- Part: half of one phase's coils in a three-phase motor, wound on three neighbouring teeth at -20°, 0° and +20° about the motor's axis. z = 0 is the stator's foot.
- Needed: 20 turns on each tooth, the middle tooth wound in the opposite sense, at most 0.15 ohm in all.
- Each tooth's insulating caps offer a channel from 18.75 to 23.05 mm off the axis and a crown 3.2 mm wide, with its faces at z = 2.0 and 11.65.
- The upper cap's outer cheek, from 23.05 to 23.65 mm off the axis, has a window 4.3 mm wide over the crown, open at the top, for the wire's way in.
- The next coil begins beyond the slot's middle, 10° from each tooth's centreline.
- Both ends stand upright in a circuit board at radius 21.0, at -22.05° and +17.95°, and reach z = 16.1. The board's underside is at z = 14.6.
- Current: 5.2 A continuous, 17 A for 1 s. The wire is cast in resin afterwards.
- 30,000 groups a year.

Sixty turns have to fit beside three teeth and stay under 0.15 ohm. Enamelled copper of 0.55 mm, 0.58 mm over the enamel, takes about 1.85 m: 0.0172 × 1.85/0.238 = 0.134 ohm.

The turns lie in layers of 7, 6 and 7 at 0.61 mm pitch. Each layer nests in the one below, so it adds only 0.52 mm. That leaves 0.25 mm to the neighbouring coil; layers stacked squarely would leave almost nothing.

The wire steps to its next lane only on the upper head, where there is height for turns to cross. The legs in the slots and the lower head stay straight.

All three coils are one unbroken wire, so no splice is buried in the resin. The jumpers between teeth run at z = 14.1, above the turns and 0.2 mm below the board. The sense of winding alternates from tooth to tooth. Both ends turn upright and pass through the board.

The part in FreeCAD (millimetres):

```python
"""Coil group."""

import math
import FreeCAD as App
import Part
from FreeCAD import Vector

TEETH = 18
TOOTH_PITCH = 360 / TEETH
GROUPS = 6  # of three coils each
GROUP_PITCH = 360 / GROUPS
SHEET = 0.35
SHEETS = 23
STACK_L = SHEET * SHEETS
STACK_Z0 = 2.8
STACK_Z1 = STACK_Z0 + STACK_L
SHOE_X = 18.55  # back of the shoe
TOOTH_W = 2.8
YOKE_X = 23.25  # floor of the slot
WIRE_ROOM = 0.2  # iron to wire
CAP_W, CAP_H, CAP_R = TOOTH_W + 2 * WIRE_ROOM, 0.8, 0.6  # the crown that the wire lies on
CHANNEL_X0, CHANNEL_X1 = SHOE_X + WIRE_ROOM, YOKE_X - WIRE_ROOM  # the inner faces of the two cheeks
WIRE_D = 0.58
WAY_W = 0.6  # the room that a wire takes
LANES, LANE_PITCH, LAYER_STEP = 7, 0.61, 0.52
LANE_X = (CHANNEL_X0 + CHANNEL_X1 - (LANES - 1) * LANE_PITCH) / 2
LEG_Y = [(CAP_W + WAY_W) / 2 + k * LAYER_STEP for k in range(3)]
FOOT_Z = [STACK_Z0 - CAP_H - WAY_W / 2 - k * LAYER_STEP for k in range(3)]
FOOT_R = [CAP_R + WAY_W / 2 + k * LAYER_STEP for k in range(3)]
CROWN_Z = [STACK_Z1 + CAP_H + rise for rise in (WAY_W / 2, 0.95, 1.55)]
CROWN_R = [FOOT_R[0], 1.1, 1.45]
EARLY_SHARE = (0.35, 0.45, 0.5)  # of a turn's step to its next lane, made in the bend that rises to the crown
STEP_UP_SHARE = {1: 0, 8: 0, 14: 0.75}  # the same for the first turn of each layer
CROWN_LIFT = {14: -0.25, 15: 0.3}  # turn 15 rides over turn 14
HEAD_Z = CROWN_Z[2] + CROWN_LIFT[15]
HANDS = (1, -1, 1)  # the three coils of a group; hand 1 goes down the +y flank
LEAD_IN_X = 23.21  # the wire comes down in the window of the cheek
LEAD_R, LEAD_Y = 0.6, 0.75
JUMPER_Z = HEAD_Z + WAY_W
BOARD_T = 1.0
BOARD_Z0 = 14.6
BOARD_Z1 = BOARD_Z0 + BOARD_T
JOINT_R = 21.0  # circle of the coil ends
JOINT_SKEW = math.degrees(math.asin(LEAD_Y / JOINT_R))
START_ANGLES = [GROUP_PITCH * k - TOOTH_PITCH - JOINT_SKEW for k in range(GROUPS)]
END_ANGLES = [GROUP_PITCH * k + TOOTH_PITCH - JOINT_SKEW for k in range(GROUPS)]
WIRE_END_Z = BOARD_Z1 + 0.5  # the leads stay long until the board is on; they are drawn as cut back for soldering


def polar(r, angle, z=0.0):
    return Vector(r * math.cos(math.radians(angle)), r * math.sin(math.radians(angle)), z)


def corner(x, y, z, radius=LEAD_R, sidestep=0.0):
    return Vector(x, y, z), radius, Vector(sidestep, 0, 0)


def coil_corners(hand):
    """One coil: down behind its upper head, twenty turns inward, outward and inward again, and up at the bore."""
    last = LANES - 1
    legs = [(last - i, 0) for i in range(LANES)] + [(i + 0.5, 1) for i in range(last)] + [(last - i, 2) for i in range(LANES)]
    corners, (x0, y0, rising_r) = [corner(LEAD_IN_X, 0, JUMPER_Z)], (LEAD_IN_X, 0, LEAD_R)
    for turn, (lane, layer) in enumerate(legs, 1):
        x, y, z = LANE_X + lane * LANE_PITCH, hand * LEG_Y[layer], CROWN_Z[layer] + CROWN_LIFT.get(turn, 0)
        early = (x - x0) * STEP_UP_SHARE.get(turn, EARLY_SHARE[layer])
        corners += [corner(x0, y0, z, rising_r, early), corner(x0 + early, y, z, CROWN_R[layer], x - x0 - early),
                    corner(x, y, FOOT_Z[layer], FOOT_R[layer]), corner(x, -y, FOOT_Z[layer], FOOT_R[layer])]
        x0, y0, rising_r = x, -y, CROWN_R[layer]
    top = Vector(x0, y0, JUMPER_Z)
    corners.append(corner(*top))
    if hand < 0:  # this jumper first runs out along the slot, past the next coil's last leg
        slot = polar(1, TOOTH_PITCH / 2)
        corners.append(corner(*(top + slot * slot.dot(polar(LEAD_IN_X, TOOTH_PITCH) - top))))
    return corners


def turned(corners, angle):
    rotation = App.Rotation(Vector(0, 0, 1), angle)
    return [(rotation.multVec(point), radius, rotation.multVec(sidestep)) for point, radius, sidestep in corners]


def group_corners():
    """One unbroken wire from the board, round three neighbouring teeth, and back to the board."""
    lead = [corner(JOINT_R, 0, JUMPER_Z), corner(JOINT_R, 0, WIRE_END_Z)]
    coils = [c for k, hand in enumerate(HANDS) for c in turned(coil_corners(hand), (k - 1) * TOOTH_PITCH)]
    return turned(lead, START_ANGLES[0])[::-1] + coils + turned(lead, END_ANGLES[0])


def wire_bends(corners):
    """For each bend, which is a quarter turn: where it begins, the way in, where it ends, the way out, its radius and its sidestep."""
    for (before, _, step_before), (point, radius, step), (after, _, _) in zip(corners, corners[1:], corners[2:]):
        way_in, way_out = (point - before - step_before).normalize(), (after - point - step).normalize()
        yield point - way_in * radius, way_in, point + step + way_out * radius, way_out, radius, step


corners = group_corners()
diameter = WIRE_D

edges, at = [], corners[0][0]
for begin, way_in, finish, way_out, radius, sidestep in wire_bends(corners):
    edges.append(Part.makeLine(at, begin))
    if sidestep.Length > 1e-6:
        handle = 0.552 * radius  # of a quarter circle
        curve = Part.BezierCurve()
        curve.setPoles([begin, begin + way_in * handle, finish - way_out * handle, finish])
        edges.append(curve.toShape())
    else:
        half = math.sqrt(0.5)
        middle = begin + (way_in * half + way_out * (1 - half)) * radius
        edges.append(Part.Arc(begin, middle, finish).toShape())
    at = finish
path = Part.Wire(edges + [Part.makeLine(at, corners[-1][0])])
section = Part.Wire(Part.makeCircle(diameter / 2, corners[0][0], Vector(0, 0, -1)))

result = path.makePipeShell([section], True, False)
Part.show(result)
```
